Dirty wash water from a crate washer falls through two sieve drawers into the tank below, and this housing encloses them. Taking the centre of the tank deck's opening as datum, the opening is 460 mm wide and 400 mm long. The drawers are 486 mm wide and 440 mm long, stand 20 and 100 mm above the deck, and the upper one reaches 174 mm; both pull out towards the rear. A return pipe of 76.1 mm comes in level through the right-hand side, its axis 224 mm above the deck and 2.5 mm in front of the centre, and brings 93 litres a minute at 55 °C with detergent. Separate plates close the ends. Five are needed a year.

The housing needs two sides and a roof, with the bottom open to the tank and the ends open for the drawers and end plates. One strip of 2 mm stainless 304, laser-cut and folded twice, gives all three walls without a seam along the top.

It is 500 mm wide outside, so 496 mm inside, which leaves the drawers 5 mm of play on each side; their runners' upright legs hang below the drawers' floors and take none of it. The sides land 18 mm outside the deck's opening, where they can be welded down. The length of 440 mm matches the drawers.

At 290 mm high, the roof's underside is 26 mm above the pipe, whose lower edge is 12 mm above the upper drawer's highest edge. The pipe's hole is 76.5 mm, cut in the flat before folding: 0.4 mm of clearance is enough to slide the pipe in and small enough to weld.

CAD program (build123d, mm):

```python
"""Filter box."""

from build123d import *

Y = Vector(0, 1, 0)
Z = Vector(0, 0, 1)
CUT = Mode.SUBTRACT
UPRIGHT = (Align.CENTER, Align.CENTER, Align.MIN)
THIN = 2
DRAIN_HOLE = 76.5
HINGE_Y, HINGE_Z, LEAN = 1160, 1090, 25
HINGE = Pos(0, HINGE_Y, HINGE_Z)
CABIN = HINGE * Rot(90 - LEAN, 0, 0)
BASE_ZS = (100, 740)
TANK_Z = BASE_ZS[0] + 40
TANK_SIZE = (1600, 850, 500)
DECK_Z = TANK_Z + TANK_SIZE[2] + THIN
FILTER_Y = 1880
FILTER_SIZE = (500, 440, 290)
DRAIN_N = -745
DIVERTER_U = 100


def on(point, way, across=None):
    """The place whose z points along way."""
    return Location(Plane(origin=point, x_dir=across, z_dir=way))


def spot(place, x=0, y=0, z=0):
    return (place * Pos(x, y, z)).position


DIVERTER = spot(CABIN, 0, DIVERTER_U, DRAIN_N)


def drill(d, points, way, depth):
    if points:
        with Locations(*[on(point, way) for point in points]):
            Cylinder(d / 2, depth, align=UPRIGHT, mode=CUT)


def prism(plane, sketch, start, end, mode=Mode.ADD):
    extrude(plane.offset(start) * sketch, amount=end - start, dir=plane.z_dir, mode=mode)


def bend_radius(t):
    return t if t < 3 else 1.5 * t


def fold(line, t, r=None):
    """The section of a sheet that is bent along a line of corners; the metal lies left of the line."""
    r, points = r or bend_radius(t), [Vector(point) for point in line]
    lefts = [Z.cross(b - a).normalized() for a, b in zip(points, points[1:])]
    pairs = list(zip([lefts[0], *lefts], [*lefts, lefts[-1]]))
    others = [point + (a + b) * (t / (1 + a.dot(b))) for point, (a, b) in zip(points, pairs)]
    with BuildSketch() as sketch:
        Polygon(*[(p.X, p.Y) for p in points + others[::-1]], align=None)
        for point, other, (a, b) in list(zip(points, others, pairs))[1:-1]:
            inner, outer = (other, point) if a.cross(b).Z > 0 else (point, other)
            fillet(sketch.vertices().sort_by_distance(inner)[0], r)
            fillet(sketch.vertices().sort_by_distance(outer)[0], r + t)
    return sketch.sketch


def folded(line, t, width, *holes, r=None):
    """A sheet bent along x through a line of (y, z)."""
    with BuildPart() as part:
        prism(Plane.YZ, fold(line, t, r), -width / 2, width / 2)
        for hole in holes:
            drill(*hole)
    return part.part


width, length, height = FILTER_SIZE
line = [(width / 2, 0), (width / 2, height), (-width / 2, height), (-width / 2, 0)]

result = folded(line, THIN, length, (DRAIN_HOLE, [(FILTER_Y - DIVERTER.Y, width / 2, DIVERTER.Z - DECK_Z)], -Y, THIN))
```
